This catch stops a watch bracelet's slide from pulling out, yet lets it click inward. Datum: centre of its 1.2 mm pivot pin, x toward the slide's inner end, z up.

- Lugs on the pin: inner faces at y = ±9.3.
- Blade below: top at z = -1.5 near x = 3.2, with a window from x = 3.6 to 6.2, 4.9 mm wide. Its sides, from y = ±5.8 to ±7.8, stand 0.5 mm higher: top at z = -1.35 under the pin and -1.65 at x = -1.8.
- Rack under the window: top at z = -2.1, slots 1.1 × 2.5 mm, 0.9 mm thick. It pulls toward -x with 200 N, which must not reach the pin.
- A hinge curl overhead, 1.23 mm in radius about (5.5, 1.1).
- A 3.0 mm spring coil, 4.9 mm long, on the middle of the pin; its leg pushes toward +x, up to z = 1.9.
- Two lifting heels reach in to y = ±8.0, tops at z = 0.65, x = 3.1 to 3.7. They turn the catch 11.5°, where it needs its own stop.

Sea water; 60,000 a year.

To spare the pin, the pull must find a stiffer way out. The beak's back stands 0.05 mm from the window's edge, while the 1.4 mm bore leaves 0.1 mm round the pin, so the beak lands first.

The tooth is 2.1 mm wide and reaches 0.7 mm into the rack. Its front is square and bears 200 / (2.1 × 0.7) = 136 MPa; its back slopes at 45°, so an inward push lifts it. The beak's top is cut away to pass under the curl when lifted.

Two hubs reach out to y = ±8.7, with shelves over the heels and tails that land on the blade at full lift. The gap between the hubs holds the coil, and a post takes its leg high up, where the force is least.

Such a shape would need many cuts, so it is metal injection moulded, with a side core for each bore. It is 420 stainless, hardened for the tooth. 420 can rust in sea water, so it needs a salt test.

The part in CadQuery (millimetres):

```python
"""Pawl. Two hubs with tails, a shelf for the lifting heels, and a beak whose tooth is square to the pull and ramped to the push."""

import cadquery as cq
from math import cos, radians, sin


def polar(radius, angle):
    """A place in the side view; the angle counts from straight up toward +x."""
    return (radius * sin(radians(angle)), radius * cos(radians(angle)))


WRIST_R = 50
PLAY = 0.1
THIN = 0.6
LOCK_PIN = (-7.5, 52)                                                 # from the centre of the arc that blade and slide follow; the part is drawn from the pin
BED_R = WRIST_R + PLAY + THIN / 2
GUIDE_PLAY = 0.15                                                     # above and below the slide
SLIDE_R = BED_R - THIN / 2 - GUIDE_PLAY                               # its top
PAWL_Y = 8.7
PAWL_L = 3.6
PAWL_TAIL = (2.1, 0.5)                                                # lands on the bottom blade at full lift
HUB_R, HUB_BORE, SHELF_Z, GUSSET_X = 1.25, 1.4, 0.65, 1.9             # the heels lift the shelf
BEAK_Y, BEAK_Z = 2.3, -1.9
SHOULDER_X, SHOULDER_Y, SHOULDER_Z = 2.8, 3.6, -1.45                  # the shoulder rests on the blade
BEAK_TOP = [(5.5, -1.6), (4.35, -0.75)]                               # passes under the hinge curl
TOOTH_X, TOOTH_W, TOOTH_H, TOOTH_FLAT = BEAK_TOP[0][0], 2.1, 0.9, 0.35
TOOTH_TIP = (TOOTH_X - TOOTH_H * (LOCK_PIN[0] + TOOTH_X) / SLIDE_R, BEAK_Z - TOOTH_H)  # its face is square to the rack
COIL_NOTCH_Y, COIL_NOTCH, POST_Z = 2.7, 1.4, 1.9                      # a leg of the spring bears high on the post, which spares the pin

back = PAWL_L + PLAY / 2
foot = (TOOTH_TIP[0] - TOOTH_FLAT, TOOTH_TIP[1])

# hubs with shelf and tail
pawl = (
    cq.Workplane("XZ")
    .moveTo(*polar(HUB_R, 120))
    .lineTo(GUSSET_X, SHELF_Z)
    .lineTo(PAWL_L, SHELF_Z)
    .lineTo(PAWL_L, HUB_R)
    .lineTo(0, HUB_R)
    .threePointArc(polar(HUB_R, -30), polar(HUB_R, -60))
    .lineTo(-PAWL_TAIL[0], PAWL_TAIL[1] - HUB_R)
    .lineTo(-PAWL_TAIL[0], -HUB_R)
    .lineTo(0, -HUB_R)
    .threePointArc(polar(HUB_R, 150), polar(HUB_R, 120))
    .close()
    .moveTo(0, 0)
    .circle(HUB_BORE / 2)
    .extrude(PAWL_Y, both=True)
)

# room for the coil between the hubs
notch = (
    cq.Workplane("XY")
    .box(2 * PAWL_L, 2 * COIL_NOTCH_Y, 4 * HUB_R, centered=(False, True, True))
    .translate((COIL_NOTCH - 2 * PAWL_L, 0, 0))
)
pawl = pawl.cut(notch)

# post and shoulder
shoulder = (
    cq.Workplane("XZ")
    .polyline([
        (SHOULDER_X, POST_Z), (COIL_NOTCH, POST_Z), (COIL_NOTCH, -2 * PLAY),
        (SHOULDER_X, SHOULDER_Z), (PAWL_L, SHOULDER_Z), (PAWL_L, HUB_R),
    ])
    .close()
    .extrude(SHOULDER_Y, both=True)
)

beak = (
    cq.Workplane("XZ")
    .polyline([
        (PAWL_L, SHOULDER_Z), (back, SHOULDER_Z), (back, BEAK_Z),
        (TOOTH_X, BEAK_Z), *BEAK_TOP, (PAWL_L, HUB_R),
    ])
    .close()
    .extrude(BEAK_Y, both=True)
)

tooth = (
    cq.Workplane("XZ")
    .polyline([(TOOTH_X, BEAK_Z), (foot[0] - TOOTH_H, BEAK_Z), foot, TOOTH_TIP])
    .close()
    .extrude(TOOTH_W / 2, both=True)
)

result = pawl.union(shoulder).union(beak).union(tooth)
```
